A vacuum pump stands on four rubber mounts. At each mount something must limit its movement in transport, and hold it if the rubber tears. Four a machine, 4,000 a year.

Datum: the mount's axis, z = 0 on the steel pad under it.
- The pad is 40 mm wide (x) and 124 mm long (y), with M6 threads at y = ±52.
- A bearer, 50 mm wide in y, lies across the mount along x. Its top is at z = 40 unloaded, and 2 mm lower under the pump's weight.
- A bush 20 mm in diameter stands on the bearer, on the axis, from z = 40 to 53. It is fitted last.
- Allow 2.5 mm of travel sideways and lengthwise, and about 3 mm upward from the loaded position.
- Load at the stops: 600 N in any direction, which is a quarter of 240 kg at 1 g.
- Warm, dry cabinet.

The stop has to bridge the bearer and act in every direction, so I bend a hat from 4 mm S235 strip, 36 mm wide. One laser-cut blank with four bends does the whole job.

A 25 mm hole round the 20 mm bush gives 2.5 mm all round. The underside of the top is at z = 41: 1 mm of gap, plus 2 mm of settling, gives the 3 mm upward. The legs stand 62 mm apart inside, 6 mm clear of the bearer on each side, so only the bush ever touches sideways.

Lengthwise, 600 N sways the hat. With the feet taken as hinged, each leg sees 300 N x 41 mm = 12.3 N·m on 96 mm³, or 128 MPa. Upward, the bearer's edges press 8 mm inside the legs' mid-planes: 2.4 N·m on the 11 mm left beside the hole is 82 MPa. Both are below the 235 MPa yield, as long as all four straps share the load.

The part in OpenSCAD (millimetres):

```openscad
// Snubber strap. Stops the pump sideways, lengthwise and upward when it is rolled or shipped, and holds it if a mount lets go.

$fn = 96;

DECK_Z = 108;
AXIS_Z = 260;
BODY_H = 200;
BODY_BOTTOM = AXIS_Z - BODY_H / 2;
MOUNT_PAD = [40, 124, 5];
MOUNT_PAD_H = 6;
HEAT_BREAK = [30, 10.5, 6];
MOUNT_Z = DECK_Z + MOUNT_PAD_H;
BEARER_TOP = BODY_BOTTOM - HEAT_BREAK[2];
SNUBBER_W = 36;
SNUBBER_T = 4;
SNUBBER_SPAN = 62;
SNUBBER_SCREW_Y = 52;
SNUBBER_GAP = 1;
SNUBBER_TRAVEL = 2.5;
SNUBBER_BUSH = [20, 8.4, 13];
CLEAR_M6 = 6.6;
SIDES = [-1, 1];
FAR = 1000;
eps = 0.01;

SNUBBER_H = BEARER_TOP + SNUBBER_GAP - MOUNT_Z;

leg = SNUBBER_SPAN / 2;
foot = MOUNT_PAD[1] / 2;
radius = SNUBBER_T;  // inside of each bend

// Bend centres, as (distance from the middle, height)
foot_bend = [leg + radius + SNUBBER_T, radius + SNUBBER_T];
top_bend = [leg - radius, SNUBBER_H - radius];

function arc(centre, r, start, end, steps = $fn / 4) =
    [for (i = [0 : steps])
        let (a = start + (end - start) * i / steps)
        centre + r * [cos(a), sin(a)]];

// One face of the bent sheet, at depth d into the metal from its underside.
function sheet_face(d) = concat(
    [[-foot, d]],
    arc([-foot_bend[0], foot_bend[1]], radius + SNUBBER_T - d, -90, 0),
    arc([-top_bend[0], top_bend[1]], radius + d, 180, 90),
    arc(top_bend, radius + d, 90, 0),
    arc(foot_bend, radius + SNUBBER_T - d, 180, 270),
    [[foot, d]]
);

function reversed(points) = [for (i = [len(points) - 1 : -1 : 0]) points[i]];

// Bent sheet, extruded along x.
module folded() {
    rotate([90, 0, 90])
        linear_extrude(SNUBBER_W, center = true)
            polygon(concat(sheet_face(0), reversed(sheet_face(SNUBBER_T))));
}

module strap() {
    difference() {
        folded();
        translate([0, 0, -eps])
            linear_extrude(FAR) {
                circle(d = SNUBBER_BUSH[0] + 2 * SNUBBER_TRAVEL);
                for (side = SIDES)
                    translate([0, side * SNUBBER_SCREW_Y])
                        circle(d = CLEAR_M6);
            }
    }
}

strap();
```
